The main insulation between the two windings of an isolation transformer coil must pass 3 kV for 60 s and last at class F temperature, 155 °C. It goes on over the finished inner winding, which is 148 mm wide with 31 mm corner radii; at the front and back ends, corner sticks bring the outline to 158 mm from the coil's axis and leave an air duct 86 mm wide between them. The outer winding is then wound tight on top. The inner winding's terminal, a bar 30 mm wide, rises in the front duct and bends outward over this part's upper rim, 3.5 mm from the rim's inner edge and 4.7 mm from its outer edge. Both windings fill the middle 310 mm of a coil 334 mm high, and resin is later poured into the remaining 12 mm at each end. Outside this part come another 23 mm of winding and wrap on each side, and the coils stand 220 mm apart, centre to centre. The shop winds coils and has no budget for moulds. Output is 1,800 a year.

Aramid paper, wound on the coil in the same set-up as the windings, suits this shop: it needs no mould, bears 155 °C and follows the shape beneath it. Many layers also mean that a flaw in one is covered by the next. The coil's varnish then bonds them.

The build is 2 mm. At test voltage that is 3,000 / 2 = 1,500 V/mm, modest for varnished aramid paper, and every extra millimetre would widen the coil by two.

The barrier is 330 mm high, so it stands 10 mm past the windings at each end. Along the coil's sides, a discharge creeping round its rim would have to travel 10 + 2 + 10 = 22 mm. The way is shortest at the front, where the inner winding's terminal bar bends over the upper rim: 10 mm up from the outer winding and 4.7 mm across to the bar, 14.7 mm in all. At test voltage that is 3,000 / 14.7 = 204 V/mm, low even for a surface in air. The barrier stops 2 mm short of the coil's ends, which lets the poured resin close over the rim.

The outside has 33 mm corner radii, concentric with the layer below, so the next winding lies on it without a sharp bend. Beside the tails of the sticks the paper fills the thin sliver that they leave.

CAD program (OpenSCAD, mm):

```openscad
// Barrier.

$fn = 180;

STACK = 186;
PAD_T = 4;
WEDGE_T = 3;
CLAMP_IN = STACK / 2 + PAD_T;
COIL_H = 334;
MARGIN = 12;                                // from the conductor to the coil's end
WINDING_H = COIL_H - 2 * MARGIN;
BORE_X = 45;
BORE_Y = CLAMP_IN + WEDGE_T;
BORE_R = 2;
FORMER_T = 3;
FORMER_END = 8;
FORMER_X = BORE_X + FORMER_T;
FORMER_Y = BORE_Y + FORMER_END;
FORMER_R = BORE_R + FORMER_T;
SECONDARY_T = 26;
BARRIER_T = 2;
BARRIER_OVER = 10;
DUCT = 12;                                  // depth of each air duct: one within the inner winding, the next under the barrier
BARRIER_OUT = SECONDARY_T + BARRIER_T;

// The coil when so much is wound on the former: alike all round, and longer by the ducts at its ends.
module turn_outline(build = 0, ducts = 0) {
    r = FORMER_R + build;
    offset(r = r)
        square([2 * (FORMER_X + build - r),
                2 * (FORMER_Y + build + ducts * DUCT - r)], center = true);
}

// Both ends of the coil out to the far side of duct n; the sticks' tails stop short of a feather edge.
module duct_room(build, n) {
    difference() {
        turn_outline(build, n + 1);
        square([2 * (FORMER_X + BARRIER_OUT),
                2 * (FORMER_Y - FORMER_R + n * DUCT + (FORMER_R + build) / 4)], center = true);
    }
}

z = MARGIN - BARRIER_OVER;
height = WINDING_H + 2 * BARRIER_OVER;

translate([0, 0, z])
    linear_extrude(height = height)
        difference() {
            turn_outline(BARRIER_OUT, 2);
            turn_outline(SECONDARY_T, 1);
            duct_room(SECONDARY_T, 1);
        }
```
